- The upright on the hinged edge of a framed cabinet door, 420 x 590 and 15 thick overall.
- Datum: the door's hinged edge and mid-height.
- Two 26 cup hinges, centred 19.5 in and 195 above and below the middle. Each cup needs 11.5 of depth. Its two screws are 38 apart, 24.5 in.
- On the inner side it holds a 4 thick panel and the 4 thick tongues of the top and bottom rails, which reach 7.5 into it.
- The same door must serve left and right, turned end for end.
- Worst load: a 25 kg child on the free edge, 410 from the hinge pins. That pulls or pushes about 260 N at each hinge.
- Painted, indoors. Two per cabinet, so 20,000 a year.

The cup and the panel groove compete for width. At 45 mm wide, 6.5 remains between cup bore and outer edge and 4.5 between bore and groove. In front of the cup there is 3.5 mm of board, so the face stays unbroken.

The groove is 4.2 wide and 8 deep, less than a third of the thickness, and runs the full 590. Panel and tongues share it, so one pass does both, and glue fills the play.

I use MDF, ripped, grooved, bored and painted. Both hinges are 100 from an end, so the stile works either way up. Their screws get 2.8 mm pilots, 12 deep. Whether those screws hold 260 N in MDF is to be tested.

The outer front edge has a 1.5 chamfer for hands and paint; the inner one has 0.5, to mark the joint.

The model, in CadQuery:

```python
"""Hinge stile. The origin is its middle: the door's hinged edge is at X = -22.5, and the front faces -Y."""

import cadquery as cq

BOARD = 15
SEAM, EASE = 0.5, 1.5  # chamfers of the inner and the outer front edge; other edges are broken in sanding
GAP = 2.5  # the gap round each front
DIVIDER_H = 595
STILE = 45  # the door's rails are as wide as its stiles
TENON = 8
SLOT_W = 4.2
FACE_DEEP = 12
CUP_D, CUP_DEEP, CUP_OUT, CUP_PITCH, CUP_SHIFT = 26, 11.5, 22, 38, 5  # 26 mm cup hinge, inset
PILOT = {3: 2, 4: 2.8, 7: 5}  # by the wood screw's diameter
DOOR_H = DIVIDER_H - 2 * GAP


def pair(offset, middle=0):
    return [middle - offset, middle + offset]


HINGES = pair(DOOR_H / 2 - 100)
CUP_X = CUP_OUT - GAP - STILE / 2  # CUP_OUT is measured from the cabinet's post beside the door, a gap away from the stile
CUPS = [(z, CUP_X) for z in HINGES]
CUP_SCREWS = [(z, CUP_X + CUP_SHIFT) for hinge in HINGES for z in pair(CUP_PITCH / 2, hinge)]

stile = (
    cq.Workplane("XY")
    .box(STILE, BOARD, DOOR_H)
    .edges("|Z").edges("<Y").edges("<X").chamfer(EASE)
    .edges("|Z").edges("<Y").edges(">X").chamfer(SEAM)
)

# groove for the panel and the rails' tenons
groove = cq.Workplane("XY").box(2 * TENON, SLOT_W, DOOR_H).translate((STILE / 2, 0, 0))
stile = stile.cut(groove)

back = cq.Workplane("ZX", origin=(0, BOARD / 2, 0))
stile = stile.copyWorkplane(back).pushPoints(CUPS).hole(CUP_D, CUP_DEEP)
stile = stile.copyWorkplane(back).pushPoints(CUP_SCREWS).hole(PILOT[4], FACE_DEEP)

result = stile
```
